Between a drone's deck and its removable cover there is a 3.0 mm gap that lets in spray. Close it with a ring, fixed to the deck. All distances are from the deck's centre. The cover's flat underside starts 192 mm out at the flats of its hexagonal dome; the dome itself has flats at 184 mm and corner radii of 75 mm. Screw heads on the deck begin at 213 mm at the flats. At the corners, hand holes reach out to 206 mm and must lie inside the ring, and hook tabs begin at 228 mm. Those six tabs and one hand's push are all that presses the cover's rim down, and the cover is a thin plastic sheet. It is opened at every battery change.

Little force is available, so the ring must be soft and narrow. I cut it from soft open-cell foam, 3 mm wide and 3.5 mm thick. The closed gap squeezes it by 0.5 mm, a seventh of its height, which a hand can do all round.

Its inner edge is a hexagon with flats at 197 mm, 5 mm outside the start of the cover's flat face. The corners follow the dome's, with a radius of 88 mm. There the ring lies between 214 and 217 mm from the centre, outside the hand holes and well inside the tabs.

A die would serve only 50 rings a year, so a laser cuts it in one piece without joints. Open cells at this squeeze stop spray and dust but would let standing water through; I accept that on a raised deck.

The part in OpenSCAD (millimetres):

```openscad
// Cover seal.

$fn = 360;

DOME_APOTHEM = 184;
DOME_CORNER = 75;
SEAL_APOTHEM = 197;
SEAL_W = 3;
SEAL_T = 3.5;  // soft open-cell foam; the skirt squeezes it by 0.5, which a hand does

module rounded_hexagon(apothem, corner) {
    offset(r = corner)
        circle(r = (apothem - corner) / cos(30), $fn = 6);
}

corner = DOME_CORNER + SEAL_APOTHEM - DOME_APOTHEM;

module seal() {
    linear_extrude(height = SEAL_T)
        difference() {
            rounded_hexagon(SEAL_APOTHEM + SEAL_W, corner + SEAL_W);
            rounded_hexagon(SEAL_APOTHEM, corner);
        }
}

seal();
```
